Beneath the tank of a chiller there are 20 mm between its floor and the supports. Two identical layers of insulation fill that gap and carry the tank.

Origin: middle of the tank floor, mm, y forward.

- Tank floor: 129 × 281 outside. Insulation 20 thick on all four walls stands on the layers' rim.
- Four round fittings, up to 16 in diameter, pass down at (-22, -127), (-15, 65), (35, 40.8) and (53, -10).
- The full tank weighs about 60 N. Some 36 N of it rest on a support of 100 × 50.
- Soft foam tape seals the tank's rim against the deck above: 8,700 mm², squeezed from 6 to 4. At about 20 kPa it presses the tank down with some 170 N more, shared between the supports as the weight is.
- Tank to -15 °C, room at 25 °C with humid air; moisture must not soak in.
- 2,000 layers a year.

Moisture rules out open-cell foam and fibre, which would soak up condensate and stop insulating, so this is firm closed-cell foam. The more heavily loaded support takes 36 N of weight and 0.6 × 170 N = 102 N from the tape, and presses with 138 N/5,000 mm² = 28 kPa. The foam must yield by no more than 5% under that, 1 mm of the 20, so that the tape above keeps at least half of its 2 mm squeeze; a soft grade would let the tank sink away from it.

Each layer is 10 mm thick, half the gap. A steel-rule die cuts that cleanly; in 20 mm the foam bulges under the blade and the hole walls come out hollow. The outline and all four holes fall in one stroke.

The sheet measures 169 × 321 mm: the tank plus 20 mm all round, so the wall insulation stands on it and the lower edge has no cold gap. The holes are 16 mm, the fittings' largest diameter, because looser holes would let more humid air reach cold metal. The hole nearest an edge still has 23 mm of foam beside it, so nothing tears in handling.

The model, in CadQuery:

```python
"""Floor foam. One of two plies, with z = 0 at its underside: the tank floor lies at z = 10 for the upper ply, z = 20 for the lower."""

import cadquery as cq

Z = cq.Vector(0, 0, 1)
SHEET = 1.2
STAINLESS = 1
SHELF_Z = 240
SHELF_TOP = SHELF_Z + SHEET
TANK_W = 127
TANK_L = 279
TANK_Y = 30
FOAM = 20
BOSS_D = 16
TANK_OUT_W = TANK_W + 2 * STAINLESS
TANK_OUT_L = TANK_L + 2 * STAINLESS
PUMP_AT = cq.Vector(-22, -23, SHELF_TOP)
FEED_AT, WELL_AT = (PUMP_AT.x, -97), (-15, 95)
WIDE_LINE = (8, 0.75)
CAPILLARY = (2, 0.5)
LAP = 11
BRAZE_PLAY = 0.1
STUB_END_X = 71
SUCTION_AT = (-135, 140)
COIL_X = 53
LAYER_GAP = 18
TAIL_Z = 335
INNER_X = COIL_X - LAYER_GAP
COIL_OUT = (COIL_X, 20)
SOCKET_X = STUB_END_X - LAP
RISER_X = 92
SUCTION_Z = 280
SUCTION_ROUTE = [(SOCKET_X, *SUCTION_AT), (RISER_X, *SUCTION_AT), (RISER_X, SUCTION_AT[0], SUCTION_Z), (*COIL_OUT, SUCTION_Z), (*COIL_OUT, TAIL_Z + LAP)]
SUCTION_RUN = (cq.Vector(SUCTION_ROUTE[3]) - cq.Vector(SUCTION_ROUTE[2])).normalized()
BESIDE = Z.cross(SUCTION_RUN) * ((WIDE_LINE[0] + CAPILLARY[0] + BRAZE_PLAY) / 2)
COIL_IN = (INNER_X, COIL_OUT[1] + BESIDE.y - (LAYER_GAP + BESIDE.x) * SUCTION_RUN.y / SUCTION_RUN.x)


def floor_holes():
    return [(x, y - TANK_Y) for x, y in (FEED_AT, WELL_AT, COIL_IN, COIL_OUT)]


result = (
    cq.Workplane("XY")
    .box(TANK_OUT_W + 2 * FOAM, TANK_OUT_L + 2 * FOAM, FOAM / 2, centered=(True, True, False))
    .faces(">Z")
    .workplane(origin=(0, 0, 0))
    .pushPoints(floor_holes())
    .hole(BOSS_D)
)
```
